Two concentric shafts run through a robot's forearm. This is the rear length of the outer one, which drives the wrist's bending axis: 2.7 N m at peak, about 3,240 rpm.

Distances from its rear end:
- 0 to 12 mm: belt pulley, bore 25 mm, with a 3 mm keyway. Belt pull 140 N. Its M4 set screw, at 6 mm, presses on the key and holds the pulley endways.
- 13 to 28 mm: passes a 31 mm bore.
- 99.5 to 106.5 mm: ball bearing 25 x 37 x 7, pushed on from the rear.
- 490 mm: meets the front length, 28 mm across, whose spigot of 23.06 mm enters 24 mm deep and is pressed in.
- Inside runs a separate shaft of 16 mm. Its bearings, 10 x 19 x 5, sit at 1.3 to 6.3 mm (held tight) and 459.5 to 464.5 mm (free to slide).

0 to 40 °C, 400 a year.

The shaft must be hollow, straight and long, so it starts as precision C45 tube, 28 mm outside and 18 mm inside. Only the ends are turned. The bore leaves 1 mm round the inner shaft.

At the rear the outside drops to 24.96 mm, so the bearing slides along freely until it reaches its seat of 25.01 mm against the 28 mm shoulder at 106.5 mm.

The pulley sits right over an inner bearing, whose seat is 18.99 mm. The key seat is therefore only 1.8 mm deep, which leaves 1.2 mm of wall. The torque is small: 2.7 N m on a 12.5 mm radius is 216 N on the key.

The pulley's set screw presses harder, and straight onto this thin wall. At a usual 1.5 N m an M4 gives 1.5 / (0.2 x 0.004) = about 1,900 N, which can squeeze the seat out of round and pinch the bearing inside. Tighten it to 0.2 N m only, about 250 N, secure it with thread lock, and check that the bearing still turns freely.

At the front a 23 mm socket, 25 mm deep, takes the spigot with 0.06 mm of interference. Behind it a 19.02 mm recess lets the second inner bearing slide.

The part in CadQuery (millimetres):

```python
"""Outer shaft."""

import cadquery as cq

TIGHT = 0.02
SEAT_19 = (19 - TIGHT / 2) / 2
SHOULDER_Z = 106.5
SPLIT = 490
SHIM_T = 0.5
WAVE_H = 0.8
REAR_BEARING_Z = WAVE_H + SHIM_T
OUTER_SHAFT = [
    (9, REAR_BEARING_Z + 5),
    (SEAT_19, REAR_BEARING_Z + 5),
    (SEAT_19, 0.3),
    (9.8, 0),
    (12, 0),
    (12.48, 0.5),
    (12.48, SHOULDER_Z - 9),
    (12.505, SHOULDER_Z - 8),
    (12.505, SHOULDER_Z),
    (14, SHOULDER_Z),
    (14, SPLIT),
    (12, SPLIT),
    (11.5, SPLIT - 0.5),
    (11.5, SPLIT - 25),
    (9.8, SPLIT - 25),
    (9.51, SPLIT - 25.3),
    (9.51, SPLIT - 32),
    (9, SPLIT - 32),
]
BORE = 25
KEY_W, KEY_LONG, KEY_SUNK = 3, 8, 1.8  # DIN 6885 A, square; the wall of the hollow shaft takes no deeper one
OUTER_KEY_Z = 6

key_seat = (
    cq.Workplane("YZ", origin=(BORE / 2 - KEY_SUNK, 0, OUTER_KEY_Z))
    .slot2D(KEY_LONG, KEY_W, 90)
    .extrude(5)
)

shaft = (
    cq.Workplane("XZ")
    .polyline(OUTER_SHAFT)
    .close()
    .revolve(360, (0, 0, 0), (0, 1, 0))
    .cut(key_seat)
)

result = shaft
```
